Four of these carry a drone's battery tray from two rails: 12,000 a year.

Take the rail's axis as datum. The rail passes through a bought rubber grommet that snaps into a 14 mm hole in a 6 mm web; its lips are 16 mm across and stand 1.5 mm proud on each side. The tray's upper face lies 28 mm below the axis. It is 2 mm thick and has a 3.4 mm hole straight under the rail, for an M3 x 10 bolt put in from below.

The bolt's lock nut is 5.5 mm across flats and 4 mm high. There is no room for a spanner once the tray is up.

A 4 g landing pulls with up to 6 N on one hanger. The frame above starts 22 mm over the axis.

The load is only 6 N; what shapes this part is the grommet and a nut that nobody can reach. At 12,000 a year both are easiest to mould in, so it is injection moulded in PA6-GF30.

The eye is 23 mm across and 9 mm thick. A 17 mm recess on each face leaves the 6 mm web that the grommet needs, and its lips lie inside the recess, protected.

A 12 mm stem runs down to a foot on the tray. The foot is 3 mm thick, so the M3 x 10 bolt passes 5 mm of tray and foot and fills the 4 mm nut. Above the foot is a slot 5.8 mm wide. The nut slides in from the side and can't turn, so one hex key from below is enough.

The mould parts in the middle plane, with 1° of draft each way, and a slide forms the bolt hole.

CAD program (OpenSCAD, mm):

```openscad
// Tray hanger. The origin is the rail's axis; the foot stands on the tray, and the slot above it keeps the nut from turning.

$fn = 96;

DRAFT = 1;
M3_CLEAR = 3.4;
RAIL_Z = 145;
GROMMET_GROOVE = 14;
GROMMET_WEB = 6;
GROMMET_ROOM = 17;
EYE_D = 24;
TRAY_Z = 115;
TRAY_T = 2;
TRAY_HANGER_W = 9;
TRAY_HANGER_STEM = 12;
TRAY_HANGER_FOOT = 3;
NUT_TRAP = 5.8;

CORNER_R = 1;
eps = 0.01;

foot = TRAY_Z + TRAY_T - RAIL_Z;
stem = TRAY_HANGER_STEM / 2;
trap = NUT_TRAP / 2;
half = TRAY_HANGER_W / 2;
slope = tan(DRAFT);
seat = foot + TRAY_HANGER_FOOT - half * slope;
rim_r = EYE_D / 2 - 0.5;

module rim() {
    cylinder(h = half, r1 = rim_r, r2 = rim_r - half * slope);
    hull()
        for (x = [-1, 1] * (stem - CORNER_R), y = [foot + CORNER_R, 0])
            translate([x, y, 0])
                cylinder(h = half, r1 = CORNER_R, r2 = CORNER_R - half * slope);
}

// The nut's slot: square corners at the seat, round ones below the eye.
module pocket() {
    r1 = CORNER_R - (half + eps) * slope;
    r2 = CORNER_R + eps * slope;
    hull()
        for (x = [-1, 1] * (trap - CORNER_R)) {
            translate([x, seat + CORNER_R, -eps])
                rotate(45)
                    cylinder(h = half + 2 * eps, r1 = r1 * sqrt(2), r2 = r2 * sqrt(2), $fn = 4);
            translate([x, -rim_r - CORNER_R, -eps])
                cylinder(h = half + 2 * eps, r1 = r1, r2 = r2);
        }
}

module grommet_seat() {
    depth = (TRAY_HANGER_W - GROMMET_WEB) / 2;
    translate([0, 0, GROMMET_WEB / 2])
        cylinder(h = depth + eps,
                 r1 = GROMMET_ROOM / 2 - depth * slope,
                 r2 = GROMMET_ROOM / 2 + eps * slope);
}

// A moulding parted in its middle plane, with a grommet's seat at the eye.
module half_slab() {
    difference() {
        rim();
        pocket();
        grommet_seat();
        cylinder(h = 2 * TRAY_HANGER_W, d = GROMMET_GROOVE, center = true);
    }
}

difference() {
    union() {
        half_slab();
        mirror([0, 0, 1]) half_slab();
    }
    translate([0, foot + TRAY_HANGER_FOOT / 2, 0])
        rotate([90, 0, 0])
            cylinder(h = TRAY_HANGER_FOOT + 1, d = M3_CLEAR, center = true);
}
```
